- Two batteries lie one on the other on a robot's steel base plate. This part keeps them from moving sideways or upward, and stays in place when they are changed.
- Each battery is 202 mm wide, 76 mm high and 190 mm long. They slide out to the rear. The lower one must first rise 72 mm to clear a stop, once the upper one is gone.
- The plate has four M4 threads, 117 mm either side of the centreline and 40 mm ahead of and behind the part's middle.
- A 50 mm round cup stands on each side, 151 mm off the centreline and 64 mm behind that middle.
- Free height over the plate: 160 mm.
- Load: a sideways knock of 1 g on both batteries, 113 N at 76 mm height.
- Yearly need: 150.

The lower battery needs 76 + 72 = 148 mm of free height to get out, so nothing may divide the space between the two. A single tunnel over both does the job. Inside it is 202.6 mm wide and 152.3 mm high, which leaves 0.3 mm on each side and on top.

A leg standing alone would take 113 N × 76 mm = 8.6 N m. In 1.52 mm sheet 110 mm long that is about 200 MPa, too near yield for this steel. The closed top ties in the second leg, and also holds the upper battery down.

The section is laser-cut and bent four times, with inner radii equal to the sheet's thickness. The feet run out to 125 mm from the centreline, just clear of the round cups, and have four 4.5 mm holes. Galvanised sheet needs no paint inside the covers.

The part in OpenSCAD (millimetres):

```openscad
// Battery strap.

$fn = 96;
eps = 0.01;

BRACKET_SHEET = 1.52;
BATTERY_W = 202;
BATTERY_H = 76;
STRAP_W = 110;
STRAP_FOOT = 24;
STRAP_PITCH = 80;
BATTERY_PLAY = 0.3;
CLEAR_4 = 4.5;

HALF = BRACKET_SHEET / 2;
STRAP_END = BATTERY_W / 2 + STRAP_FOOT;
WALL_Y = BATTERY_W / 2 + BATTERY_PLAY + HALF;
ROOF_Z = 2 * BATTERY_H + BATTERY_PLAY + HALF;
MARGIN = 10;  // spare length past the feet, trimmed off

STRAP_SCREWS = [for (x = [-1, 1], y = [-1, 1])
    [x * STRAP_PITCH / 2, y * (STRAP_END - 8)]];


// Everything below the middle line of the sheet, moved out by shift, with its bends rounded.
module below_sheet(shift) {
    outer_r = 1.5 * BRACKET_SHEET + shift;
    inner_r = 1.5 * BRACKET_SHEET - shift;
    offset(r = -inner_r) offset(delta = inner_r)
        offset(r = outer_r) offset(delta = -outer_r)
            offset(delta = shift)
                polygon([
                    [-STRAP_END - MARGIN, -MARGIN],
                    [-STRAP_END - MARGIN, HALF],
                    [-WALL_Y, HALF],
                    [-WALL_Y, ROOF_Z],
                    [WALL_Y, ROOF_Z],
                    [WALL_Y, HALF],
                    [STRAP_END + MARGIN, HALF],
                    [STRAP_END + MARGIN, -MARGIN]
                ]);
}

// Sheet along its middle line, bent at an inner radius of one thickness.
module bent_section() {
    intersection() {
        difference() {
            below_sheet(HALF);
            below_sheet(-HALF);
        }
        translate([-STRAP_END, -1])
            square([2 * STRAP_END, ROOF_Z + MARGIN]);
    }
}

// Holes right through a plate that stands on z = 0.
module holes_at(points, d, top) {
    for (p = points)
        translate([p[0], p[1], -eps])
            cylinder(d = d, h = top + 2 * eps);
}

// A tunnel in which the two batteries lie; it stays on when they are changed.
module battery_strap() {
    difference() {
        rotate([90, 0, 90])
            linear_extrude(STRAP_W, center = true)
                bent_section();
        holes_at(STRAP_SCREWS, CLEAR_4, BRACKET_SHEET);
    }
}

battery_strap();
```
